The C of an X-ray stand slides through a sleeve on rollers, which run in a groove along each side. At the sleeve's mouths a finger could follow the groove in to a roller. A piece is wanted that closes the groove there.

- The groove curves at a mean radius of 914.5 mm. Steel strips line both its sides and leave 41 mm clear.
- Depths count from the sleeve's inner face. The C's side is at 3 mm, a steel strip on the groove's floor at 23.5 and the bare floor at 25.
- A steel holder in the sleeve offers a flat face across the groove, 38 mm wide and 22 mm deep from that datum.
- Past the end of travel, a steel block 40 mm wide, reaching from 6 to 25 mm depth, runs into the piece with up to 1.6 kN.
- It must not scratch the strips. Disinfectant and a little roller grease reach it.
- 240 a year.

The piece does two jobs, barrier and bumper, so it is a solid rubber pad rather than a thin lip. NBR stands the grease.

It is 39 mm wide in a 41 mm groove, nominally 1 mm clear on each side. The pad is straight and the groove curved, which shifts this to about 0.8 and 1.2 mm at the outer face. Its 22 mm depth leaves 1.5 mm over the floor strip and 3 mm over the bare floor, too little for a finger. Rubber is cut to about ±0.5 mm and bonded by hand. A pad of 40 × 23 mm would have only 0.3 mm at the side and 0.5 mm over the floor strip, which these errors can use up, so that it rubs on the strips. At 39 × 22 mm the cut takes at most 0.25 mm from each side and 0.5 mm over the floor strip, which leaves the bonding about 0.5 mm sideways and 1 mm in depth. Bonded within that, the pad touches nothing in normal running, so it neither drags nor wears.

As a bumper it is 10 mm thick and backed by the holder over 38 × 16 mm where the block strikes. 1,600 N then gives 2.6 MPa.

The shape is a plain rectangle with 1 mm corners, cut by water jet from 10 mm sheet, since a laser chars rubber this thick. That needs no mould for 240 pieces a year. It has no holes: its back is bonded to the holder.

The model, in FreeCAD:

```python
"""Groove wiper.

x runs across the groove, y along its depth, z from the bonded back toward the sleeve's mouth.
The origin is in the middle of the back, 11 mm deep from the sleeve's inner face.
"""

import FreeCAD as App
import Part
from FreeCAD import Vector

WIPER = (39, 22, 10)

wiper = Part.makeBox(*WIPER, Vector(-WIPER[0] / 2, -WIPER[1] / 2, 0))
upright = [
    e for e in wiper.Edges
    if e.BoundBox.ZLength > WIPER[2] / 2
]
wiper = wiper.makeFillet(1, upright)

result = wiper
Part.show(result)
```
